We need a foot for the short mast that holds a drone's satellite receiver clear of its power wiring. The mast is a carbon rod, 4 mm in diameter, and stands upright.

Take the mast's axis at deck level as the datum. The deck is a flat sheet 2.5 mm thick whose edge lies 8 mm ahead of the axis, so the mast itself stands past the edge. The deck has two 3.4 mm holes on the centre line, 22 and 36 mm ahead of the axis, and its underside can be reached there. The receiver weighs 36 g and sits about 100 mm above the deck. Allow for a 10 N knock on it from any side. It is outdoors, with spray and washing. Yearly need: 150.

The mast overhangs the deck, so the foot is a small bracket: a base that reaches forward to both screws, with a post at its free end. At 150 a year I mill it from 6061 and anodise it against the spray.

The base is 51 x 18 x 3 mm. A 10 N knock at 100 mm bends the base by up to 1.0 N m. Through the nearer screw hole it has 22 mm³, so that is 46 MPa, far below yield.

The post is 9 mm across and 24 mm high, with a 14 mm collar round its lowest 10 mm. Just above the collar the knock gives 13 MPa. The rod is bonded into a blind hole of 4.1 mm, 18 mm deep. That leaves 0.05 mm all round for glue and a grip of more than four diameters. The hole is closed below, so neither glue nor water runs through.

The part in FreeCAD (millimetres):

```python
"""Mast foot. The origin is under the mast."""

import math
import FreeCAD as App
import Part
from FreeCAD import Vector

CLEAR = {2.5: 2.9, 3: 3.4, 4: 4.5, 5: 5.5}
MAST_X = -170
MAST_D = 4
MAST_FOOT = 24
MAST_SEAT = 18
MAST_SCREWS_X = (-148, -134)
MAST_BASE, MAST_COLLAR, MAST_HOLE, MAST_HOLES = 3, 10, MAST_D + 0.1, [(x - MAST_X, 0) for x in MAST_SCREWS_X]


def drilled(d, depth):
    """What a 118 degree drill takes out below z = 0."""
    tip = d / 2 * math.tan(math.radians(31))
    bore = Part.makeCylinder(d / 2, depth, Vector(0, 0, -depth))
    return bore.fuse(Part.makeCone(0, d / 2, tip, Vector(0, 0, -depth - tip)))


foot = Part.makeBox(MAST_HOLES[-1][0] + 6 + 9, 18, MAST_BASE, Vector(-9, -9, 0))
foot = foot.makeFillet(4, [e for e in foot.Edges if abs(e.BoundBox.ZLength - MAST_BASE) < 0.01])
for x, y in MAST_HOLES:
    foot = foot.cut(Part.makeCylinder(CLEAR[3] / 2, MAST_BASE + 2, Vector(x, y, -1)))
foot = foot.multiFuse([Part.makeCylinder(7, MAST_COLLAR), Part.makeCylinder(4.5, MAST_FOOT)]).removeSplitter()
foot = foot.cut(drilled(MAST_HOLE, MAST_SEAT).translated(Vector(0, 0, MAST_FOOT))).removeSplitter()

result = foot
Part.show(result)
```
